Ball screws in a drone dock turn in bearing blocks that stand off steel tubes. The tubes are welded into a frame, and their faces end up slightly out of true. A piece is needed between each tube and block that gives the block a true face.

Interfaces, from the screw's axis:
- block's foot at 49 mm, 60 mm wide and 22 mm high, with two M6 threads 20 mm apart at mid-height;
- tube's face at 55 mm; the narrowest tube is 40 mm wide;
- the M6 screws come through the tube's wall.

A screw can push its block up or down with 750 N if the lift runs into its stops. There are ten places in each dock, so 600 pieces a year.

Between tube and block there are 55 - 49 = 6 mm to fill, with a face that can be trued after welding. A short length of steel flat bar does it: sawn, welded to the tube, then faced with the others in the frame. The bar is 8 mm thick when it is welded on, which leaves 2 mm for facing; the model shows the finished seat, 6 mm thick.

It is 40 mm wide, as wide as the narrowest tube, and 26 mm high. That leaves 2 mm above and below the block's 22 mm foot, so the foot bears over its full height even if the strip is welded a little off.

The 750 N acts 49 mm out, which is 37 N m. The block pries about its edge, 11 mm from the screws, and pulls each M6 with about 1,700 N, well within its strength. The two holes are plain 6.6 mm clearance, because the thread is in the block. They are drilled after welding. At 600 a year, a sawn bar with two holes is as cheap as a seat gets.

The model, in CadQuery:

```python
"""Block seat, as finished in the frame.

The origin is the middle of the face that takes the block, 49 mm from the screw's axis; x runs along the screw, z toward it.
"""

import cadquery as cq

TUBE = 40
SEAT_T = 6
BLOCK_SEAT_L = 26
BLOCK_SCREW = 10
BOTH = (1, -1)
CLEAR = {3: 3.4, 4: 4.5, 5: 5.5, 6: 6.6, 8: 9}  # ISO 273 clearance holes


strip = (
    cq.Workplane("XY")
    .rect(BLOCK_SEAT_L, TUBE)
    .pushPoints([(0, s * BLOCK_SCREW) for s in BOTH])
    .circle(CLEAR[6] / 2)
    .extrude(-SEAT_T)
)

result = strip
```
